The main roller of a robot vacuum needs flexible sweeping edges on its ABS core, a cylinder 21 mm in diameter and 143.5 mm long that turns at 1,300 rpm with its axis 19.5 mm above the floor and takes up to 0.2 N m. Two bristle strips, 4.6 mm wide and opposite each other, will follow the same line midway between the edges and touch the floor. Parts around the roller leave a radius of 19.4 mm free, except at the ends, where the suction mouth's front corners come within 15.2 mm of the axis and run clear over the next 12 mm. It sweeps grit, hair and damp crumbs; 200,000 robots a year have one set each.

Soft edges on a hard core are best moulded in place, so TPE is injected over the ABS core as one piece. Two blades stand opposite each other and leave the quarters between them to the bristles. They are 2 mm thick at the root and 1.4 mm at the tip, which spreads the bend up the blade, though it stays sharpest at the root.

Their tips run at 19 mm radius, 0.5 mm above a hard floor. The bristles do the touching there, and the blades throw what they loosen. Over the last 12 mm the blades fall to about 14.7 mm and clear the mouth's corners.

Each blade forms a shallow V, turned by 80° from the middle to each end. Only a short length passes the floor at a time, which evens out torque and noise. A band 2.5 mm wide and 1.5 mm thick round each end of the core ties the blades together where they would start to peel.

CAD program (CadQuery, mm):

```python
"""Roller blades."""

import math
import cadquery as cq

ROLLER_D = 39
CORE_D = 21
ROLLER_X = (-76, 67.5)
ROLLER_TWIST = 80

half, band = (ROLLER_X[1] - ROLLER_X[0]) / 2, 2.5


def swung(point, angle):
    (u, v), a = point, math.radians(angle)
    return u * math.cos(a) - v * math.sin(a), u * math.sin(a) + v * math.cos(a)


def core_body():
    """The roller's core along z, its middle on z = 0."""
    return cq.Workplane("XY").circle(CORE_D / 2).extrude(half, both=True)


def twist(z):
    """The shallow V in which blades and bristles stand."""
    return ROLLER_TWIST * (0.5 - (math.hypot(z, 12) - 12) / (math.hypot(half, 12) - 12))


def tip_radius(z):
    """Blades and bristles are trimmed at the ends, where the mouth's corners lie."""
    return min(ROLLER_D / 2, 15 + (half - abs(z)) * 0.45)


def vane(r0, r1, thick, stations):
    """A strip that follows the V, from radius r0 to r1(z)."""
    sections = []
    for z in stations:
        profile = [(r0, -thick / 2), (r1(z), -thick * 0.35), (r1(z), thick * 0.35), (r0, thick / 2)]
        sections.append(cq.Wire.makePolygon([cq.Vector(*swung(p, twist(z)), z) for p in profile], close=True))
    return cq.Workplane(obj=cq.Solid.makeLoft(sections, True))


def make_roller_blades():
    stations = [(half - 0.5) * k / 12 for k in range(-12, 13)]
    blade = vane(CORE_D / 2 - 0.5, lambda z: tip_radius(z) - 0.5, 2, stations)
    blades = blade.union(blade.rotate((0, 0, 0), (0, 0, 1), 180))
    for z in (half - band, -half):
        blades = blades.union(cq.Workplane("XY", origin=(0, 0, z)).circle((CORE_D + 3) / 2).extrude(band))
    return blades.cut(core_body())


result = make_roller_blades()
```
